A robotic hand's chassis stands on this part, which in turn sits on a cap bolted to the robot arm. 500 a year, for indoor use.

Heights are from the cap's face; the service port points to -y (270°).

- Cap: 48 mm across. Its spigot is 41.94 mm across and 6.3 mm high, with a port tab 13 mm wide at 270° and a key 14.4 mm wide, 1 mm high, at 225°.
- Three M3 screws come up through the cap at radius 18.5 mm (90°, 210°, 330°). Their tips reach 11.1 mm; each pulls 2 kN.
- Four radial M1.6 x 5 screws enter the spigot at 45°, 135°, 225° and 315°, 3.8 mm up. Heads must not protrude.
- Chassis foot at 13.8 mm, in axes turned 12° clockwise: M3 screws at (±10.5, -5) and (±10.5, 10), 2 mm dowels at (±10.5, 2.5), wires through (0, 6).
- Load: 40 N sideways, 191 mm up.

The joint sees 40 N x 191 mm = 7.6 N m. Three screws press the lower edge down with 6 kN. On a full ring of 48 and 42 mm that edge would open only at about 6 kN x 10.6 mm = 64 N m. The port slot and the key notch take a fifth of the edge, both on one side. That moves its centre 5.2 mm away from the screws' and cuts the lever to 4.8 mm when the hand is pushed toward them: 6 kN x 4.8 mm = 29 N m. This is still 3.8 times the load, so a 3 mm wall is enough.

The part is round, so it is turned from 6061, then milled. A 2 mm deck closes the top and carries the chassis holes and a 15 x 7 mm wire slot. Three lobes grow from the wall for the M3 threads. They start 6.5 mm up, just above the spigot, which leaves 4.6 mm of engaged thread.

A 13.2 mm slot clears the port tab, and a notch with 0.4 mm of play at each side takes the key. The radial screws sit in recesses 3.3 mm across, with 1.2 mm of wall under each head. Two shallow grooves run round the outside.

CAD program (CadQuery, mm):

```python
"""Wrist ring. z = 0 is the cap's underside, 4 mm below the cap's face on which the ring sits."""

import math
import cadquery as cq

LEAD_IN = 0.3
EYE_BORE = 2.03
WRIST_D, WRIST_BORE, CAP_H, DECK_Z, DECK_T = 48, 42, 4, 17.8, 2
GROOVES, GROOVE_W, GROOVE_DEPTH = (13, 15.2), 0.6, 0.4
CAP_BORE = 36
CAP_TOP = 10.3
PORT_ANGLE = 12
PORT_TAB_W = 13
CAP_KEY, CAP_KEY_ANGLE, CAP_KEY_PLAY = (14.4, 1), 225, 0.4  # low key in the ring's edge
CAP_SCREW_Z, CAP_SCREW_R, CAP_SCREW_RECESS, CAP_SCREW_ANGLES = 7.8, 22.2, 3.3, (45, 135, 225, 315)
TIE_R = 18.5
TIE_ANGLES = (90, 210, 330)
TIE_LOBE_W = 6.4
TIE_LOBE_Z = CAP_TOP + 0.2
FOOT_SCREWS, FOOT_DOWELS = [(-10.5, -5), (10.5, -5), (-10.5, 10), (10.5, 10)], [(-10.5, 2.5), (10.5, 2.5)]
WIRE_SLOT_AT = (0, 6)
WIRE_SLOT = (15, 7)
CLEARANCE = {1.6: 1.8, 2: 2.2, 3: 3.4}


def polar(r, degrees):
    return r * math.cos(math.radians(degrees)), r * math.sin(math.radians(degrees))


def about_z(body, degrees):
    return body.rotate((0, 0, 0), (0, 0, 1), degrees)


def cap_key(side=0, top=0):
    """The room of the cap's key, with play at its sides and on top."""
    key = cq.Workplane("XY").box(WRIST_D - CAP_BORE / 2, CAP_KEY[0] + 2 * side, CAP_H + CAP_KEY[1] + top, centered=(False, True, False))
    return about_z(key.translate((CAP_BORE / 2, 0, 0)), CAP_KEY_ANGLE)


def wall_lug(bore, r, width, bottom, top, corner=1.6):
    """A boss at radius r that runs out into the wall of a bore."""
    reach, off = bore / 2 + 0.02 - corner, width / 2 + corner  # of the corners' centres, from the bore's axis and from the lug's
    x = max(math.sqrt(reach ** 2 - off ** 2), r)
    centre = x if x > r else (reach ** 2 - off ** 2 + r ** 2) / (2 * r)
    side = math.sqrt(reach ** 2 - centre ** 2)
    left, right = (centre, side), (centre, -side)
    height = top - bottom
    base = cq.Workplane("XY", origin=(0, 0, bottom))
    return (
        base.polyline([(x, 0), right, (2 * centre, -2 * side), (2 * centre, 2 * side), left]).close().extrude(height)
        .union(base.pushPoints([(bore, 0)]).slot2D(2 * (bore - r) + width + 0.02, width + 0.02).extrude(height))
        .cut(base.pushPoints([left, right]).circle(corner).extrude(height))
        .intersect(base.circle(bore / 2 + 0.3).extrude(height))
    )


part = (
    cq.Workplane("XZ")
    .polyline([(0, DECK_Z), (WRIST_D / 2 - 0.5, DECK_Z), (WRIST_D / 2, DECK_Z - 0.5), (WRIST_D / 2, CAP_H),
               (WRIST_BORE / 2 + 0.4, CAP_H), (WRIST_BORE / 2, CAP_H + 0.4),
               (WRIST_BORE / 2, DECK_Z - DECK_T), (0, DECK_Z - DECK_T)])
    .close()
    .revolve(360, (0, 0), (0, 1))
)

lug = wall_lug(WRIST_BORE, TIE_R, TIE_LOBE_W, TIE_LOBE_Z, DECK_Z - DECK_T, 3.1)
for a in TIE_ANGLES:
    part = part.union(about_z(lug, a))
part = part.cut(cq.Workplane("XY").pushPoints([polar(TIE_R, a) for a in TIE_ANGLES]).circle(3 / 2).extrude(DECK_Z))

for z in GROOVES:
    part = part.cut(cq.Workplane("XY", origin=(0, 0, z)).circle(WRIST_D).circle(WRIST_D / 2 - GROOVE_DEPTH).extrude(GROOVE_W))

port = cq.Workplane("XZ").rect(PORT_TAB_W + 0.2, 2 * (CAP_TOP + 0.1)).extrude(WRIST_D).edges("|Y").fillet(2.1)
part = part.cut(port).cut(cap_key(CAP_KEY_PLAY, 0.1))

# The deck in the hand's frame; the wrist's port faces -y
deck = cq.Plane(origin=(0, 0, DECK_Z), xDir=(*polar(1, -PORT_ANGLE), 0), normal=(0, 0, 1))
wire_slot = cq.Workplane(deck).pushPoints([WIRE_SLOT_AT]).rect(*WIRE_SLOT).extrude(-DECK_T).edges("|Z").fillet(2.2)
part = (
    part.copyWorkplane(cq.Workplane(deck))
    .pushPoints(FOOT_SCREWS).hole(CLEARANCE[3])
    .pushPoints(FOOT_DOWELS).cskHole(EYE_BORE, EYE_BORE + 2 * LEAD_IN, 90)
    .cut(wire_slot)
)

seat = cq.Workplane("YZ", origin=(CAP_SCREW_R, 0, CAP_SCREW_Z))
cap_screw = seat.circle(CAP_SCREW_RECESS / 2).extrude(3).union(seat.circle(CLEARANCE[1.6] / 2).extrude(-3))
for a in CAP_SCREW_ANGLES:
    part = part.cut(about_z(cap_screw, a))

result = part
```
